- Left side wall of a tracked duct robot. It joins the hull's cross members and carries one track drive.
- Places are (x rearward, z above floor), mm. Inner face: 43 from the hull's middle.
- Drive housing: 37 spigot at (107.5, 39), four M3 on 45.
- Motor bracket at x 69.5: M3 at z 48.25, 56.25; 2 mm dowels at z 42.75, 61.75. Its 4 mm shaft at (87.5, 52.25) ends 3.5 past the inner face, and the pinion's 5.6 hub on it 0.7 past.
- Idler axle, M4: (-121, 54.5), moving 1.5 forward, 3.5 back. Roller, M4: (-96.5, 20).
- Cross members, M3: (-124, 45), (-85, 36), (-83, 59), (-71, 15), (-71, 25.7), (22, 24), (22, 50), (137, 33), (137, 50), (-2, 58.5). 2 mm dowels: (-120, 36), (-73, 48), (-71, 20.5), (22, 30.5), (22, 63), (137, 41.5), (137, 63.5), (-7, 58.5), (3, 58.5).
- A 31 mm filter cassette is drawn out at (-50.5, 49). Its tab crosses this wall and sinks up to 15.
- Screwed through this wall: fender, M3, at z 71 and x -60, 5, 60, 115; cover posts, M2.5, (-90.5, 70), (-115.7, 27.5), (73.5, 65).
- Screwed into this wall from outside: rail, M3, at z 15.2 and x -36, 4, 44; hood, M3, (-71.5, 40), (63.5, 40); track tensioner's block, M2.5, (-90, 49), (-90, 60).
- Battery socket, 15.2 high and 5.2 wide: (56, 42).
- The sampling cup's felt wiper, 2 thick, lies at z 10.5, this wall's lower edge. It reaches 1.5 into the inner face, over 43 of length about x -24.
- Track pull: 58 N, 17 outside the outer face.
- Dusty; 150 yearly.

One flat plate can hold every position that matters, so I mill it from 5 mm 6061 and anodise it black. The drive bore, motor dowels and cross-member dowels then share one reference.

Where a cross member or the motor bracket has two dowels, the first gets a round hole and the second a slot along their line. The pair fixes place and angle without fighting small errors in spacing.

Five millimetres give an M3 thread ten turns. They also take a 1.8 mm counterbore for the cross members' button heads and leave 3.2 mm under each head. The motor shaft ends in a blind pocket 4 mm deep, so 1 mm of metal still keeps dust out.

The idler's hole is a slot with 5 mm of travel. The cassette passes a window 33 mm wide. It is 41 mm high, because the cassette's tab sinks when the sampling cup is lowered. Further holes take fenders, cover posts, rail, hood, track tensioner and battery socket. A shallow recess in the lower edge clears the cup's wiper.

The model, in CadQuery:

```python
"""Left frame."""

import math
import cadquery as cq

SIDES = (-1, 1)
CLEARANCE = {1.6: 1.8, 2: 2.2, 2.5: 2.9, 3: 3.4, 4: 4.5}
SUNK_HEAD = 2.24  # ISO 10642 head, in screw diameters
BUTTON_SEAT = (6, 1.8)  # counterbore for an ISO 7380 M3: across, deep
LEAD = 0.3  # lead-in chamfer
SLIP = 0.02  # play of a slip fit, added to the dowel's hole
DOWEL_D = 2
DOWEL_FREE = DOWEL_D + SLIP
DOWEL_SLOT = 0.6
DRIVE, NOSE, ROLLER = (107.5, 39), (-121, 54.5), (-96.5, 20)
FRAME_Y, FRAME_T = 43, 5
FRAME_OUT = FRAME_Y + FRAME_T
FRONT_X, TAIL_X = -139, 141
FLOOR_Z = 10.5
SEAM_Z = 66.5
TAIL_Z = 25.5
FRAME_NOSE_R = 23.5
SEAM = 0.3
COVER_EDGE = [(-103.3, 5.3, 12), (141.2, 5.3, 33.7), (141.2, 63, 12), (124, 78.6, 28), (-130, 84.4, 30), (-143.8, 76, 7), (-143.8, 45.8, 22)]
SPACERS = [(-90.5, 70), (-115.7, 27.5), (73.5, 65)]
HATCH_X = -4
CATCH_X = 67.5
FENDER_UNDER = [(TAIL_X, SEAM_Z), (133, 71), *[(x, z + SEAM, r) for x, z, r in COVER_EDGE[3:5]], (FRONT_X, 79.3)]
BLOCK_X1 = -68
BLOCK_Z = 29
WALL_T, TAIL_T = 6, 8
FRONT_WALL_X, REAR_WALL_X, TAIL_WALL_X = BLOCK_X1 - WALL_T / 2, 22, TAIL_X - TAIL_T / 2
FRONT_WALL_TOP = BLOCK_Z - SEAM  # the front bulkhead stands clear of the nose block, as each has its own dowels
BLOCK_SCREWS = [(-124, 45), (-85, 36), (-83, 59)]
FRONT_WALL_SCREWS = [(FRONT_WALL_X, 15), (FRONT_WALL_X, FRONT_WALL_TOP - 3)]
REAR_WALL_SCREWS = [(REAR_WALL_X, 24), (REAR_WALL_X, 50)]
TAIL_SCREWS = [(TAIL_WALL_X, 33), (TAIL_WALL_X, 50)]
BLOCK_DOWELS, FRONT_WALL_DOWELS = [(-120, 36), (-73, 48)], [(FRONT_WALL_X, 20.5)]
REAR_WALL_DOWELS, TAIL_DOWELS = [(REAR_WALL_X, 30.5), (REAR_WALL_X, 63)], [(TAIL_WALL_X, 41.5), (TAIL_WALL_X, 63.5)]
FENDER_SCREWS = [(x, 71) for x in (-60, 5, 60, 115)]
BATTERY_WAY = (56, 42)
WIPER_T = 2
WIPER_FLAT = 44.5
WIPER_BED = 48
DRIVE_MODULE, PINION_TEETH, GEAR_TEETH, STAGGER = 0.8, 17, 43, 33.5
DRIVE_CENTRES = DRIVE_MODULE * (PINION_TEETH + GEAR_TEETH) / 2
MOTOR_X = DRIVE[0] - DRIVE_CENTRES * math.cos(math.radians(STAGGER))
MOTOR_Z = DRIVE[1] + DRIVE_CENTRES * math.sin(math.radians(STAGGER))
BRACKET_HOLES = [(-18, -4), (-18, 4)]
BRACKET_DOWELS = [(-18, 9.5), (-18, -9.5)]
SHAFT_ROOM = (7.4, 4)
HOUSING_PILOT = 37
HOUSING_PCD = 45
TENSION = (-1.5, 3.5)
JACK_X = -90
JACK_HOLES = 11
RAIL_SCREWS = [(x, 15.2) for x in (-36, 4, 44)]
HOOD_SCREW_Z = 40
HOOD_SCREWS = [(HATCH_X + s * CATCH_X, HOOD_SCREW_Z) for s in SIDES]
XT30 = (15.2, 5.2, 9.4)
CUP_X = -24
TUBE_X = -26.5
TUBE_Z = 49
CASSETTE_WINDOW = 33
WINDOW_DROP = 8
LIFT_X = -2
BRIDGE_Z = 55
BRIDGE_T = 7
BRIDGE_SCREWS = [(LIFT_X, BRIDGE_Z + BRIDGE_T / 2)]
BRIDGE_DOWELS = [(LIFT_X + s * 5, BRIDGE_Z + BRIDGE_T / 2) for s in SIDES]


def polar(r, degrees):
    return r * math.cos(math.radians(degrees)), r * math.sin(math.radians(degrees))


def on_bracket(holes):
    return [(MOTOR_X + x, MOTOR_Z + z) for x, z in holes]


def flipped(spots):
    """Side view spots (x, z) as (z, x), for the inner face."""
    return [(z, x) for x, z in spots]


CROSS_SCREWS = BLOCK_SCREWS + FRONT_WALL_SCREWS + REAR_WALL_SCREWS + TAIL_SCREWS + BRIDGE_SCREWS
DOWEL_PAIRS = [BLOCK_DOWELS, FRONT_WALL_DOWELS, REAR_WALL_DOWELS, TAIL_DOWELS, BRIDGE_DOWELS, on_bracket(BRACKET_DOWELS)]
HOUSING_HOLES = [polar(HOUSING_PCD / 2, 90 * k) for k in range(4)]
HOUSING_SCREWS = [(DRIVE[0] + x, DRIVE[1] + z) for x, z in HOUSING_HOLES]
JACK_SCREWS = [(JACK_X, NOSE[1] + s * JACK_HOLES / 2) for s in SIDES]

outside = cq.Workplane("XZ", origin=(0, -FRAME_OUT, 0))
inside = cq.Workplane("ZX", origin=(0, -FRAME_Y, 0))


def frame_plate():
    """The side frame: round at the nose, and close under the fender."""
    dx, dz = polar(FRAME_NOSE_R, 225)
    ramp = (NOSE[0] + dx, NOSE[1] + dz)
    nose_top = NOSE[1] + math.sqrt(FRAME_NOSE_R**2 - (FRONT_X - NOSE[0]) ** 2)
    corners = [
        (ramp[0] + ramp[1] - FLOOR_Z, FLOOR_Z, 10),
        (TAIL_X - TAIL_Z + FLOOR_Z + 2, FLOOR_Z, 10),
        (TAIL_X, TAIL_Z - 2, 4),
        *FENDER_UNDER,
    ]
    plate = (
        cq.Workplane("XZ", origin=(0, -FRAME_Y, 0))
        .moveTo(FRONT_X, nose_top)
        .threePointArc((NOSE[0] - FRAME_NOSE_R, NOSE[1]), ramp)
        .polyline([c[:2] for c in corners], includeCurrent=True)
        .close()
        .extrude(FRAME_T)
    )
    for x, z, r in (c for c in corners if len(c) > 2):
        corner = cq.selectors.NearestToPointSelector((x, -FRAME_Y - FRAME_T / 2, z))
        plate = plate.edges(corner).fillet(r)
    return plate


def dowel_slot(first, second):
    """A slot for the second dowel, along the line of the two, with a lead-in."""
    (x0, z0), (x, z) = first, second
    turn = math.degrees(math.atan2(z - z0, x - x0))
    place = cq.Workplane("XZ", origin=(x, -FRAME_Y, z))
    wide = DOWEL_FREE + 2 * LEAD
    slot = place.slot2D(DOWEL_SLOT + DOWEL_FREE, DOWEL_FREE, turn).extrude(FRAME_T)
    lead = place.slot2D(DOWEL_SLOT + wide, wide, turn).extrude(LEAD, taper=45)
    return slot, lead


frame = (
    frame_plate()
    .copyWorkplane(outside)
    .pushPoints([(NOSE[0] + sum(TENSION) / 2, NOSE[1])])
    .slot2D(TENSION[1] - TENSION[0] + CLEARANCE[4], CLEARANCE[4])
    .cutBlind(-FRAME_T)
    .pushPoints([DRIVE])
    .cskHole(HOUSING_PILOT, HOUSING_PILOT + 2 * LEAD, 90)
    .copyWorkplane(inside)
    .pushPoints(flipped([(MOTOR_X, MOTOR_Z)]))
    .hole(*SHAFT_ROOM)
    # a round hole for the first dowel of each pair
    .pushPoints(flipped([pair[0] for pair in DOWEL_PAIRS]))
    .cskHole(DOWEL_FREE, DOWEL_FREE + 2 * LEAD, 90)
)
for pair in DOWEL_PAIRS:
    for second in pair[1:]:
        for tool in dowel_slot(pair[0], second):
            frame = frame.cut(tool)

# room for the wiper's edge in a wall of the sampler well, open below
wiper_bed = (
    cq.Workplane("XZ", origin=(CUP_X, -FRAME_Y, FLOOR_Z))
    .rect(WIPER_BED, 2 * (WIPER_T + 0.2))
    .extrude(WIPER_FLAT - FRAME_Y + 0.2)
    .edges("|Y")
    .fillet(2.1)
)

result = (
    frame.cut(wiper_bed)
    .copyWorkplane(outside)
    # the cassette comes out through this window, and its tab sinks in it with the cup
    .pushPoints([(CUP_X + TUBE_X, TUBE_Z - WINDOW_DROP / 2)])
    .slot2D(WINDOW_DROP + CASSETTE_WINDOW, CASSETTE_WINDOW, 90)
    .cutBlind(-FRAME_T)
    # seat of the battery's XT30 socket
    .pushPoints([BATTERY_WAY])
    .slot2D(XT30[0] + 0.3, XT30[1] + 0.3, 90)
    .cutBlind(-FRAME_T)
    .pushPoints(CROSS_SCREWS + on_bracket(BRACKET_HOLES))
    .cboreHole(CLEARANCE[3], *BUTTON_SEAT)
    .pushPoints(FENDER_SCREWS)
    .cskHole(CLEARANCE[3], SUNK_HEAD * 3, 90)
    .pushPoints(HOUSING_SCREWS + HOOD_SCREWS + RAIL_SCREWS)
    .hole(3)
    .pushPoints(JACK_SCREWS)
    .hole(2.5)
    .copyWorkplane(inside)
    .pushPoints(flipped(SPACERS))
    .cskHole(CLEARANCE[2.5], SUNK_HEAD * 2.5, 90)
    .pushPoints(flipped([ROLLER]))
    .cskHole(CLEARANCE[4], SUNK_HEAD * 4, 90)
)
```
